Each cooling disc in our trap is lowered over a fixed loop of 6.35 mm water tube, through a slot 7 mm wide. This part does two jobs: it closes the slot beside one leg of the loop, and it presses that leg into a saddle so that heat can cross.

Take the leg's axis and the disc's top face as datum. The slot runs from 3.5 mm outside the axis through the trap's centre, 30 mm inward, to the loop's other leg. Half the discs have a 20 mm gas hole at the centre, which must stay open. On the others a longer cover, on the other leg, shuts the middle and laps 1.5 mm over this one.

The disc is 0.8 mm thick. Under it the saddle, 5 mm high, cups the outer half of the tube. It has M3 threads 7 mm to each side of the axis. The disc's holes let cover and saddle shift 0.5 mm together.

Aim for about 33 N on the tube, kept through bakes at 150 °C. Ammonia, hydrogen chloride and their salt, ammonium chloride, are present, dry and at about 1 mbar. The next disc is 10 mm higher. The tube's ends are already fixed when the part goes on. Make 2400 a year.

Closing the slot takes a plate and pressing the tube takes a spring; one piece of 0.8 mm strip does both. It is laser cut, and a 4.5 mm wide tongue is bent down through the slot on the inner side of the tube.

The tongue reaches 5.8 mm below the plate, to the bottom of the saddle. Bent 3° towards the tube, its tip has to spring back about 0.3 mm, which gives the estimated 33 N. The stress is about 33 × 6.2 / (4.5 × 0.8² / 6) = 430 MPa. Soft 304 would yield at half of that, so the strip is hard 301. Damp chloride can crack hard 301 under such a standing stress, so the choice holds only while the salt stays dry: when the trap is opened for cleaning, the salt must be rinsed off and the covers dried at once. Hard strip cracks in a tight bend, hence the inside radius of 3.2 mm, four thicknesses.

The plate is 23 × 20 mm and stops 10.5 mm from the trap's centre, just clear of the gas hole. It is a fork, open outward by 6.5 mm, so it slides onto a tube whose ends are fixed. Each prong has a 3.1 mm hole for its M3 screw.

The part in build123d (millimetres):

```python
"""Slot cover. Shuts a disc's slot. Its tongue, drawn free, springs 0.3 and presses the loop into the saddle"""

from math import radians, tan
from build123d import *

TUBE_D = 6.35
TUBE_HOLE = 6.5
LOOP_X = 30
SHEET_T = 0.8
COVER_IN, COVER_OUT, COVER_W, COVER_SCREW_Y, COVER_HOLE = 10.5, 33.5, 20, 7, 3.1
TONGUE_W, TONGUE_ROOT, TONGUE_R, TONGUE_LEAN, TAIL_W, TAIL_END = 4.5, 9, 4 * SHEET_T, 3, 11, 12
SADDLE_H = 5
RIGHT, LEFT = (Align.MIN, Align.CENTER), (Align.MAX, Align.CENTER)


def folded(middle, thickness, radius=None):
    """The section of a sheet bent along a middle line; the inside radius is one thickness unless given."""
    with BuildSketch() as section:
        with BuildLine():
            FilletPolyline(*middle, radius=(radius or thickness) + thickness / 2)
        trace(line_width=thickness)
    return section.sketch


def cover_plan(long):
    """The flat part of a slot cover, about the leg of the loop."""
    with BuildSketch() as plan:
        with Locations((COVER_IN - LOOP_X, 0)):
            Rectangle(COVER_OUT - COVER_IN, COVER_W, align=RIGHT)
            if long:
                Rectangle(COVER_IN + TAIL_END, TAIL_W, align=LEFT)
        Rectangle(2 * TONGUE_ROOT, TUBE_HOLE, mode=Mode.SUBTRACT)
        with GridLocations(0, 2 * COVER_SCREW_Y, 1, 2):
            Circle(COVER_HOLE / 2, mode=Mode.SUBTRACT)
    return plan.sketch


long = False

knee, drop = -(TUBE_D + SHEET_T) / 2, 1.5 * SHEET_T + SADDLE_H
with BuildPart() as cover:
    extrude(cover_plan(long), amount=SHEET_T)
    with BuildSketch(Plane.XZ), Locations((0, SHEET_T / 2)):
        add(folded([(-TONGUE_ROOT, 0), (knee, 0), (knee + drop * tan(radians(TONGUE_LEAN)), -drop)], SHEET_T, TONGUE_R))
    extrude(amount=TONGUE_W / 2, both=True)

result = cover.part
```
